- Drives a rack on a lifting axis, straight from a servo motor.
- Rack: module 1.5, pressure angle 20°, straight teeth, pitch line 24 mm from the shaft axis.
- Tooth load: 138 N for hours, 460 N at peak, both ways. Up to 4,000 rpm.
- Flour dust gets between the teeth, and grease is often late.
- Shaft seat: 20.04 mm across and 8 mm long, against a 22 mm shoulder. The pinion goes on over a 20.00 mm stub and must sit tight.
- Key: 6 mm wide and 7.5 long, its top 12.5 mm from the axis.
- Some play between the teeth is needed, but little, as the axis positions both ways.
- 3,000 a year.

The rack leaves no choice of tooth count: 48 / 1.5 = 32, with a tip diameter of 51 mm. The seat gives 8 mm of width. At peak the bending stress at the tooth root is 460 / (8 × 1.5 × 0.365) = 105 MPa, so strength is no problem.

Wear is. Dust and late grease call for hard flanks, so I take 16MnCr5, hob the teeth and case-harden them over a tough core. Both faces are flat and open, so the hob runs straight through.

Hardening moves the bore a little, so it is ground afterwards to 20.00 mm. That gives 0.04 mm of press on the seat. Chamfers of 0.5 mm help it start.

The keyway is broached before hardening and has 0.5 mm corner radii, so that it doesn't crack in the quench. It leaves 9.2 mm of metal below the tooth roots. The teeth are cut 0.08 mm thin for backlash.

CAD program (CadQuery, mm):

```python
"""Pinion."""

from math import acos, cos, degrees, pi, radians, sin, tan
import cadquery as cq

LEAD_IN = 0.5
SLIP = 0.03
STUB_D = 20
MODULE = 1.5
TEETH = 32
PRESSURE_ANGLE = 20
BACKLASH = 0.08
PINION_W = 8
PINION_KEY = (6, 6, 7.5, 3.5)


def polar(r, angle):
    return r * cos(radians(angle)), r * sin(radians(angle))


def hub_keyway(width, to, corner, length):
    return (
        cq.Workplane("XY")
        .box(to, width, length, centered=(False, True, False))
        .edges("|Z and >X")
        .fillet(corner)
    )


PINION_D, PINION_KEYWAY_TO, PINION_KEYWAY_R = MODULE * (TEETH + 2), STUB_D / 2 + 2.9, 0.5


def tooth_gap():
    """The gap between two involute teeth, about +x."""
    pitch_r, alpha = MODULE * TEETH / 2, radians(PRESSURE_ANGLE)
    base, root, out = pitch_r * cos(alpha), pitch_r - 1.25 * MODULE, PINION_D / 2 + 0.3
    half = pi / TEETH / 2 + BACKLASH / 2 / pitch_r - (tan(alpha) - alpha)
    radii = [base + 0.15 + (out - base - 0.15) * k / 5 for k in range(6)]
    flank = [polar(r, degrees(half + tan(acos(base / r)) - acos(base / r))) for r in radii]
    other = [(x, -y) for x, y in reversed(flank)]
    return (
        cq.Workplane("XY")
        .moveTo(root, 0.25)
        .radiusArc(flank[0], 0.62)
        .spline(flank[1:], includeCurrent=True)
        .lineTo(out + 1, 0)
        .lineTo(*other[0])
        .spline(other[1:], includeCurrent=True)
        .radiusArc((root, -0.25), 0.62)
        .close()
        .extrude(PINION_W)
    )


gap = tooth_gap().val()
gaps = (
    cq.Workplane("XY")
    .polarArray(0, 180 / TEETH, 360, TEETH)
    .eachpoint(lambda loc: gap.moved(loc))
)

pinion = (
    cq.Workplane("XY")
    .circle(PINION_D / 2)
    .circle(STUB_D / 2)
    .extrude(PINION_W)
    .edges(cq.selectors.RadiusNthSelector(0))
    .chamfer(LEAD_IN)
    .cut(gaps)
    .cut(hub_keyway(PINION_KEY[0] + SLIP, PINION_KEYWAY_TO, PINION_KEYWAY_R, PINION_W))
)

result = pinion
```
